Each cord pulley of a portable launcher turns on a 6201 bearing, and something has to clamp the bearing's inner ring without touching what rotates. The ring sits against a shoulder on a 12 mm journal. From the ring's outer face it is 7 mm to a flat guard plate, and the journal ends 0.1 mm short of that plate. An M6 screw through the plate into the journal pulls everything together with up to 6 kN. The inner ring measures 18.4 mm over its shoulder, and the pulley turns round it in a 32 mm recess. It works outdoors in rain. We build 60 launchers with two pulleys each, so 120 a year.

This is a plain sleeve, and its length matters most. It must stand proud of the journal, so that the screw clamps the plate, sleeve and inner ring rather than bottoming on the shaft. A sleeve of 7 mm, the bare distance to the plate, stands 0.1 mm proud if the bearing is a full 10 mm wide. But a normal 6201 may be up to 0.12 mm narrow, which leaves such a sleeve 0.02 mm short of the journal's end and the inner ring loose. So I make it 7.2 mm long, ±0.05 mm. It then stands at least 0.13 mm proud, and the guard plate springs out by 0.25 mm at most.

The outside is 16 mm. That stays inside the 18.4 mm inner ring, so it can't rub on the seal or the outer ring. The bore is 12.2 mm, which slides over the journal by hand. The ring-shaped section is 84 mm², so 6 kN gives 71 MPa, and 6061-T6 carries that easily.

I turn and bore it from bar in one chucking and part it off, which keeps bore and outside concentric. Anodising protects it from the wet.

CAD program (build123d, mm):

```python
"""Pulley spacer."""

from build123d import *

AXLE_D = 16
CORD_Y = 36
PULLEY_BEARING = (12, 32, 10)
GUARD_Y = 48
SPACER_EXCESS = 0.2  # clamps a bearing up to 0.12 narrow, and springs the guard plate out; the length is held to 0.05 either way


def turned(profile):
    """A body of revolution about z, from points (radius, z)."""
    with BuildPart() as part:
        with BuildSketch(Plane.XZ):
            Polygon(*profile, align=None)
        revolve(axis=Axis.Z)
    return part.part


PULLEY_SEAT = CORD_Y - PULLEY_BEARING[2] / 2

inner, length = PULLEY_BEARING[0] / 2 + 0.1, GUARD_Y - PULLEY_SEAT - PULLEY_BEARING[2] + SPACER_EXCESS

result = turned([(inner, 0), (AXLE_D / 2, 0), (AXLE_D / 2, length), (inner, length)])
```
